Behind the sloping rear cover of a robot, a cross-piece must join two upright ABS ribs, hold the cover's end and carry the lower end of a touch screen's bracket. Measure from the middle of the cover's inside face. The ribs are 8 mm thick, with their outer faces 235 mm either side, and may be notched up to 30 mm deep. The 3 mm cover has 4.5 mm holes in the middle and 200 mm either side. The bracket, 130 mm wide, lies 39 mm under the cover, with slots for M4 at 50 mm either side. When someone leans on the screen's lower corner, one slot presses inward with 490 N and the other pulls outward with 240 N. Both cover and bracket come off for service. Two a year.

The load acts at right angles to the cover, so a plate on edge is the stiff way to span the ribs. I rout it from 12 mm ABS, 470 mm long, which bonds into notches in the ribs. A laser would melt and burn so thick an edge, and ABS gives off poisonous fumes under it.

It is 25 mm deep at the ends. In the middle it deepens to 39 mm and meets the bracket there with a flat belly 130 mm wide. That puts the depth where the bending is: about 37 N m at the loaded screw. With that screw's hole taken off, the stress is about 17 MPa, under half of what ABS bears.

Five M4 inserts go into the edges, three toward the cover and two in the belly, in holes of 5 mm diameter and 12 mm depth. The 12 mm sheet leaves 3.5 mm of wall on each side of them.

The part in CadQuery (millimetres):

```python
"""Slope batten. Stands on edge between the slope ribs; the roof cover's rear end is screwed to its outer edge, and the screen bracket's toe to its belly."""

import cadquery as cq

SIDES = (1, -1)
INSERT_D = 5
INSERT_HOLE = 12
POST = 30
HIGH_X = 250
RIB_T = 8
BATTEN_T = 12
BATTEN_H = 25
BATTEN_XS = (-200, 0, 200)
SCREEN_SIZE = (290, 230, 38)
VESA = 100
SCREEN_GAP = 1
BRACKET_RIM = 15


def both_sides(half):
    """The corners of a symmetric outline, from those of its +u half."""
    return [*half, *[(-u, v) for u, v in reversed(half)]]


BATTEN_X, BATTEN_BELLY = HIGH_X - POST / 2, SCREEN_GAP + SCREEN_SIZE[2]

half = [(VESA / 2 + BRACKET_RIM, -BATTEN_BELLY), (BATTEN_X - 2 * RIB_T, -BATTEN_H), (BATTEN_X, -BATTEN_H), (BATTEN_X, 0)]
batten = (
    cq.Workplane("XZ")
    .polyline(both_sides(half))
    .close()
    .extrude(BATTEN_T / 2, both=True)
    .faces(">Z")
    .workplane(origin=(0, 0, 0))
    .pushPoints([(x, 0) for x in BATTEN_XS])
    .hole(INSERT_D, INSERT_HOLE)
    .faces("<Z")
    .workplane(origin=(0, 0, -BATTEN_BELLY))
    .pushPoints([(s * VESA / 2, 0) for s in SIDES])
    .hole(INSERT_D, INSERT_HOLE)
)

result = batten
```
